Where a ramp leads small springs out of a vibratory bowl, its free end and the chute after it need a support on the bowl's wall, whose outside radius is 155 mm. All heights are measured down from the bowl's rim: the ramp's face ends at 25 mm at the wall and at 31.4 mm at 192.5 mm radius, where an upright outer wall, 2 mm thick, stops with its top at 2.7 mm; the chute's fence, also 2 mm thick, starts just behind with its inner face at 191 mm radius and 38 mm down, and leans out to 195.5 mm at 20 mm down. Springs must cross the joint without catching or escaping between wall and fence, and the support takes about 0.15 kg × 82 m/s² = 12 N upright, while the ramp steadies it sideways; 300 are made a year.

One upright plate, laser cut from 2 mm 304 and left flat, does three jobs at this joint: it holds the ramp's end, holds the chute, and closes the gap between outer wall and fence.

- **Upper edge:** it follows the ramp's slope 0.6 mm below its face, so springs step down over it and never meet an edge.
- **Ear:** the outer wall stands upright and the fence leans, which leaves a wedge between them. An ear rises there to 3 mm below the rim and reaches 198 mm radius, just past the fence's outer face at 197.4 mm. Its top outer corner is rounded by 2 mm.
- **Depth:** the plate is 23.5 mm deep at the bowl's wall. The stress there is 12 × 30 / (2 × 23.5² / 6) = 2 MPa, so strength doesn't call for thicker sheet.

The part in OpenSCAD (millimetres):

```openscad
// Ramp gusset. Carries the ramp's end and the chute; its ear closes the wedge between the flare, which is the outer wall, and the fence.
// x is the radius from the bowl's axis; y runs up from the plate's lower edge, 49 mm below the bowl's rim.
// Names that end in _Z are heights from the floor, with the rim at 333.

$fn = 96;

PLATE_R = 150;
SHEET_T = 2;
SKIRT_T = 3;
BOWL_IN = PLATE_R + SKIRT_T;
BOWL_R = BOWL_IN + SHEET_T;
SEAM_DROP = 0.6;  // the parts step down about this far at each seam of the track, so that no weld stands in their way
SPIRAL_TOP_Z = 303.6;
FLARE_FROM = 90;
FLARE_TO = 29;
FLARE_SWING = 16;
RAMP_ANGLE = 65;
RAMP_BANK = 9;
RAMP_CROWN_R = 900;
RAMP_APEX_Z = 326.5 - SEAM_DROP;
RAMP_GUSSET_Z = 284;
RAMP_GUSSET_R = 191;
EAR_R = 198;
EAR_Z = 313;
EAR_TOP_Z = 330;
EAR_CORNER = 2;

function polar(radius, angle) = radius * [cos(angle), sin(angle)];

FLARE_CENTRE = polar(BOWL_R, FLARE_FROM) - polar(BOWL_R, FLARE_FROM + FLARE_SWING);

// The height of the ramp's crowned, banked face at a radius and an angle about the bowl's axis, found from a point near it at SPIRAL_TOP_Z.
function on_ramp_z(radius, angle) =
    let (
        from_apex = polar(radius, angle) - FLARE_CENTRE,
        across = from_apex * polar(1, RAMP_ANGLE),
        along = from_apex * polar(1, RAMP_ANGLE + 90),
        up = SPIRAL_TOP_Z - RAMP_APEX_Z,
        x = across * cos(RAMP_BANK) - up * sin(RAMP_BANK),
        z = across * sin(RAMP_BANK) + up * cos(RAMP_BANK) + RAMP_CROWN_R,
        roll = atan2(along, z)
    )
    RAMP_APEX_Z - x * sin(RAMP_BANK) - RAMP_CROWN_R * (1 - cos(roll)) * cos(RAMP_BANK);

// The radius where the flare's inner face ends.
function flare_end() =
    let (along = FLARE_CENTRE * polar(1, FLARE_TO))
    along + sqrt(pow(BOWL_IN, 2) - FLARE_CENTRE * FLARE_CENTRE + pow(along, 2));

end = flare_end();
ramp = [for (radius = [end, BOWL_R]) [radius, on_ramp_z(radius, FLARE_TO) - SEAM_DROP]];

// The ear's rounded outer corner, from its sloping edge to its top.
ear_lean = atan2(EAR_R - end - SHEET_T, EAR_TOP_Z - EAR_Z);
corner_centre = [
    end + SHEET_T - EAR_CORNER * tan((90 - ear_lean) / 2),
    EAR_TOP_Z - EAR_CORNER
];
corner_steps = $fn / 4;
corner = [
    for (i = [0:corner_steps])
        corner_centre + polar(EAR_CORNER, ear_lean + (90 - ear_lean) * i / corner_steps)
];

module outline() {
    translate([0, -RAMP_GUSSET_Z])
        polygon(concat(
            [[BOWL_R, RAMP_GUSSET_Z], [RAMP_GUSSET_R, RAMP_GUSSET_Z], [EAR_R, EAR_Z]],
            corner,
            [[end, EAR_TOP_Z]],
            ramp
        ));
}

linear_extrude(height = SHEET_T)
    outline();
```
